This shaft takes the drive from a chain wheel to the track sprocket of a small tracked vehicle.

- Datum: the sprocket's middle, positive toward the chain.
- Bearing 6004 (bore 20) from -69 to -57. It slides on last, with bearing retainer.
- A loose sleeve from -57 to -30.
- Sprocket hub, bore 20, from -30 to 30, with a 6 x 6 x 50 key.
- Bearing 6205 (bore 25, inner ring 33.6 outside) from 54 to 69.
- A spacer from 69 to 73, then the chain wheel, bore 25, from 73 to 98, with an 8 x 7 x 24 square-ended key.
- An M8 screw and a washer hold the chain wheel on.
- Peak torque 128 N m. The chain pulls with 3.5 kN at 94.4, the track with 1.7 kN at 0, both roughly the same way.
- The pull stays in one direction while the shaft turns.
- Grease and some water. 400 a year.

Torque and the overhung chain decide this shaft. It is turned from C45, with the thicker 25 mm end at the chain.

At the 6205 the chain bends it with 3.5 kN x 33 mm = 115 N m, or 79 MPa in the relief beside the seat. In the keyed 20 mm part, counted as 16.5 mm round, peak torque and 50 N m of bending give about 275 MPa, below the 305 of normalised C45 at this thickness.

The load stands still while the inner ring turns, so a loose ring would creep. The 6205's seat is ground to 25.01 mm for a press fit. The chain wheel's journal is 24.98 mm, so the wheel comes off for service. The 6004 slides onto 19.98 mm, and bearing retainer keeps its ring from creeping.

A 31 mm collar fills the gap between hub and 6205. It locates both, and stays below the ring's 33.6 mm so that it clears the seal. The shaft ends 0.5 mm inside the chain wheel's face, so the washer clamps the wheel and not the shaft.

CAD program (CadQuery, mm):

```python
"""Sprocket shaft. Z is the distance from the vehicle's middle, positive toward the chain; the sprocket's middle is at Z = 293."""

import cadquery as cq

EDGE = 0.5  # lead-in chamfer
TRACK_Y = 293
ARM_LANE = 57
SHAFT_D = 20
SHAFT_END_D = 25
SHAFT_FIT = 0.02
COLLAR_D = 31
SHAFT_CENTRE = 5
KEY_W = 6
KEY_DEPTH = 3.5
BIG_KEY = (8, 7)
BIG_KEY_DEPTH = 4
DRIVE_BEARING = (20, 42, 12, 27)  # 6004, sealed: bore, outside, width, inner ring
OUTPUT_BEARING = (25, 47, 12, 32)  # a 6005 on the shaft that drives the chain; only its width is used, as it ends level with the 6205
SHAFT_PRESS, SEAT_RELIEF = 0.01, (2, 0.2)  # ground k5 seat for the 6205, whose inner ring turns under the chain's pull; width and depth of its relief
OUTER_HOUSING = (86, 62, 37, 3)
HUB_BOSS_LANE = 30
HUB_KEY_L = 50
BEARING_Y = TRACK_Y + ARM_LANE
SPROCKET_BEARING_Y, BEARING_END_Y = BEARING_Y - OUTER_HOUSING[3], BEARING_Y + OUTPUT_BEARING[2]
SHAFT_SEAT_D, SHAFT_SEAT_END_Y = SHAFT_END_D + SHAFT_PRESS, BEARING_END_Y - EDGE
CHAIN_WHEEL_Y = 366
CHAIN_WHEEL_L = 25
CHAIN_KEY_L = 24  # square ends: 71 MPa on its flank at rated torque, 142 at peak
SHAFT_END_Y = CHAIN_WHEEL_Y + CHAIN_WHEEL_L - 0.5


def blind_m8(z, way):
    """The corners of an M8 hole, 20 deep and drilled on to 25, from the end face at z."""
    core = 6.8 / 2
    return [(0, z + way * 27), (core, z + way * 25), (core, z + way * 20), (4, z + way * 20), (4, z + way * 0.5), (4.5, z)]


def keyseat(d, z, w, length, depth):
    """The room for a DIN 6885 A key on the +X side of a shaft, centred at z."""
    return cq.Workplane("YZ", origin=(d / 2 - depth, 0, z)).slot2D(length, w, 90).extrude(depth + 1)


CHAIN_SEAT = (SHAFT_END_D, SHAFT_END_Y - CHAIN_KEY_L / 2, BIG_KEY[0], CHAIN_KEY_L + BIG_KEY[0], BIG_KEY_DEPTH)  # it runs out at the shaft's end
HUB_SEAT = (SHAFT_D, TRACK_Y, KEY_W, HUB_KEY_L, KEY_DEPTH)


def chain_end(shoulder):
    """The corners of a shaft from its bearing's shoulder on: relief, ground seat, the chain wheel's journal and the end screw's hole."""
    seat, journal, (wide, deep) = SHAFT_SEAT_D / 2, (SHAFT_END_D - SHAFT_FIT) / 2, SEAT_RELIEF
    return [(seat - deep, shoulder), (seat - deep, shoulder + wide / 2), (seat, shoulder + wide), (seat, SHAFT_SEAT_END_Y),
            (journal, SHAFT_SEAT_END_Y), (journal, SHAFT_END_Y - EDGE), (journal - EDGE, SHAFT_END_Y),
            *blind_m8(SHAFT_END_Y, -1)[::-1]]


SPROCKET_START_Y = TRACK_Y - ARM_LANE - DRIVE_BEARING[2] + 1

r, collar = (SHAFT_D - SHAFT_FIT) / 2, TRACK_Y + HUB_BOSS_LANE
profile = [(0, SPROCKET_START_Y + SHAFT_CENTRE / 2), (SHAFT_CENTRE / 2, SPROCKET_START_Y),
           (r - 1, SPROCKET_START_Y), (r, SPROCKET_START_Y + 1), (r, collar), (COLLAR_D / 2, collar),
           (COLLAR_D / 2, SPROCKET_BEARING_Y), *chain_end(SPROCKET_BEARING_Y)]

shaft = (
    cq.Workplane("XZ")
    .polyline(profile)
    .close()
    .revolve(360, (0, 0, 0), (0, 1, 0))
    .cut(keyseat(*HUB_SEAT))
    .cut(keyseat(*CHAIN_SEAT))
)

result = shaft
```
